- The cabinet of a welding cart stands on six upright steel tubes. This part ends each tube at the bottom and holds it to the cart's floor.
- Tube: 30 x 30 mm outside, 1.5 mm wall, outer corners of 3 mm radius, 885 mm long.
- Floor: 3 mm steel plate with a 9 mm hole under the middle of each tube. Only its underside can be reached.
- Sheet-metal skin lies flat against one side of the tube, and on the two front tubes a sheet-metal air baffle lies flat against the rear side too, down to 1 mm above the floor, so nothing may stand out there.
- Load: 1,000 N down, and 320 N up when someone shoves the handle.
- The cabinet must come off for repair.
- 1,800 a year.

A nut at the bottom of an 885 mm tube can't be held, so the thread has to be in the foot itself. I use a block of 8 mm S235 with one M8 thread through its middle. An M8 x 12 screw from below passes the 3 mm floor and fills the whole thread, one diameter deep. Against 320 N of pull that is ample.

The outline is exactly the tube's: 30 x 30 mm with 3 mm corners. A wider foot with screws beside the tube would be easier to reach, but it would push the skin away. Here the weld runs along the free sides only, three on most tubes and two on the front ones, and skin and baffle still lie flat. Even two seams, each 24 mm long and 1.5 mm thick, are ample for 320 N.

The blanks are laser-cut, then drilled and tapped in a jig. They are coated with the cabinet, the thread masked.

CAD program (build123d, mm):

```python
"""Post foot."""

from collections import namedtuple
from math import radians, tan
from build123d import *

PITCH = {2: 0.4, 2.5: 0.45, 3: 0.5, 4: 0.7, 5: 0.8, 6: 1, 8: 1.25, 10: 1.5, 12: 1.75, 20: 1.5, 22: 1, 25: 1.5, 33: 2}  # ISO 261; from M20 on, the fine threads of panel fittings
DRILL_POINT = 118
FRAME_TUBE, FRAME_WALL, POST_FOOT_T = 30, 1.5, 8
DOWN = (0, 0, -1)
Drill = namedtuple("Drill", "at along d depth tap sink seat ream", defaults=(0, 0, None, False))  # tap: thread depth; sink: countersink; seat: counterbore (d, depth)


def chamfered(points):
    """The corners of a turned section, given as (diameter, z) or (diameter, z, chamfer), as (radius, z)."""
    plain, corners = [Vector(p[0] / 2, p[1]) for p in points], []
    for k, point in enumerate(points):
        sides = (plain[k - 1], plain[(k + 1) % len(plain)])
        corners += [plain[k] + (side - plain[k]).normalized() * point[2] for side in sides] if len(point) > 2 else [plain[k]]
    return [(corner.X, corner.Y) for corner in corners]


def turned(points):
    """The half section of a round piece, to revolve about Z."""
    return Face(Wire.make_polygon([(r, 0, z) for r, z in chamfered(points)]))


def tapped_through(at, along, d, wall):
    return Drill(at, along, d, wall + 3.6 * PITCH[d], tap=wall + 2 * PITCH[d])


def drill(holes):
    """Hole feature: plain, tapped, countersunk or counterbored, ending in the drill's point; with no depth, the countersink's cone alone."""
    cutters = []
    for h in holes:
        core = h.d - PITCH[h.d] if h.tap else h.d
        mouth = [(h.sink, -0.01), (h.sink, 0), (h.d, (h.sink - h.d) / 2)] if h.sink else [(h.seat[0], 0), h.seat, (h.d, h.seat[1])] if h.seat else [(h.d, 0)]
        thread = [(h.d, h.tap), (core, h.tap)] if h.tap else []
        bottom = [*thread, (core, h.depth), (0, h.depth + core / 2 / tan(radians(DRILL_POINT / 2)))]
        section = turned([(0, mouth[0][1]), *(mouth + bottom if h.depth else mouth[:2] + [(0, h.sink / 2)])])
        cutters.append(Plane(h.at, z_dir=h.along).location * Solid.revolve(section, 360, Axis.Z))
    add(cutters, mode=Mode.SUBTRACT)


def post_foot_blank():
    with BuildSketch() as blank:
        RectangleRounded(FRAME_TUBE, FRAME_TUBE, 2 * FRAME_WALL)
    return blank.sketch


def post_foot_holes():
    return [tapped_through((0, 0, POST_FOOT_T), DOWN, 8, POST_FOOT_T)]


with BuildPart() as foot:
    extrude(post_foot_blank(), POST_FOOT_T)
    drill(post_foot_holes())

result = foot.part
```
